- Two equal rods tie the crossbeam of a circuit breaker's racking truck to a slide block. On one of them rides a feeler, which must drop 2.5 mm in the test and service positions and stay up between them, where it bars closing.
- Datum: the block's face. The beam's inner face is 257 mm from it. Both have a 6.6 mm hole on the rod's axis.
- A bronze nut on the truck, 30 mm long with 12.2 mm guide holes, slides 200 mm along the rods.
- The feeler is a 5.92 mm pin, square to the rod, with its tip rounded to 2.5 mm. It stands 223 mm from the datum in the test position and 23 mm in service.
- A forced crank puts 6.4 kN between block and beam, 41 mm beside the middle. The rods are 52 mm apart, so one takes 6.4 × (41 + 26) / 52 = 8.2 kN.
- Dust, condensation. 3000 a year.

A round bar does everything here, so the rod is turned from C45 and zinc plated against condensation. At 12 mm it has 0.2 mm of play in the nut.

The feeler's two places are grooves at 23 and 223 mm. They are turned all round, so the rod needs no set angle and both rods are the same piece. Each groove is 2.5 mm deep, 3 mm wide at its floor and 11 mm at its mouth. The flanks rise at 32° and lift the feeler as the truck moves on.

The grooves leave a core of 7 mm, the weakest section: 8200 N / 38.5 mm² = 213 MPa, against about 340 MPa at which normalised C45 yields.

Each end has an M6 thread, 13 mm deep, for a screw through the beam or the block. Its drilled hole ends 16.9 mm in, just short of the first groove's mouth at 17.5 mm.

CAD program (OpenSCAD, mm):

```openscad
// Guide rod. The feeler drops into one groove in the service position, and into the other in the test position

$fn = 96;

TRAY_T = 2;
TRAY_X1 = 275;
BEAM_X1 = 303;
BEAM_T = 3;
RACK_TRAVEL = 200;
NUT_L = 30;
BLOCK_L = 20;
NUT_X = TRAY_X1 - TRAY_T - NUT_L;
BLOCK_X = NUT_X - RACK_TRAVEL - BLOCK_L;
GUIDE_ROD_D = 12;
GUIDE_ROD_THREAD = 13;
FEELER_X = 266;
DETENT_DEPTH = 2.5;
DETENT_FLOOR = 3;
DETENT_MOUTH = 11;

// M6 thread
THREAD_D = 6;
COARSE = 1;
TAP_DRILL = 5;

// Corners of a section where a blind hole ends in the drill's point.
function drilled_end(d, z, way) = [[d / 2, z], [0, z + way * d / 2 * tan(20)]];

// Corners of a section from the mouth of a blind thread at z to the axis; it is drilled three pitches deeper.
function tap_hole(depth, z = 0, way = 1) = concat(
    [[THREAD_D / 2, z], [THREAD_D / 2, z + way * depth], [TAP_DRILL / 2, z + way * depth]],
    drilled_end(TAP_DRILL, z + way * (depth + 3 * COARSE), way)
);

function reversed(points) = [for (i = [len(points) - 1 : -1 : 0]) points[i]];

GUIDE_ROD_L = BEAM_X1 - BEAM_T - BLOCK_X - BLOCK_L;
DETENTS = [for (racked = [RACK_TRAVEL, 0]) FEELER_X - BLOCK_X - BLOCK_L - racked];

r = GUIDE_ROD_D / 2;
grooves = [
    for (z = DETENTS)
        for (p = [
            [r, -DETENT_MOUTH / 2],
            [r - DETENT_DEPTH, -DETENT_FLOOR / 2],
            [r - DETENT_DEPTH, DETENT_FLOOR / 2],
            [r, DETENT_MOUTH / 2]
        ])
            [p[0], z + p[1]]
];

rotate_extrude()
    polygon(concat(
        reversed(tap_hole(GUIDE_ROD_THREAD)),
        [[r - 0.5, 0], [r, 0.5]],
        grooves,
        [[r, GUIDE_ROD_L - 0.5], [r - 0.5, GUIDE_ROD_L]],
        tap_hole(GUIDE_ROD_THREAD, GUIDE_ROD_L, -1)
    ));
```
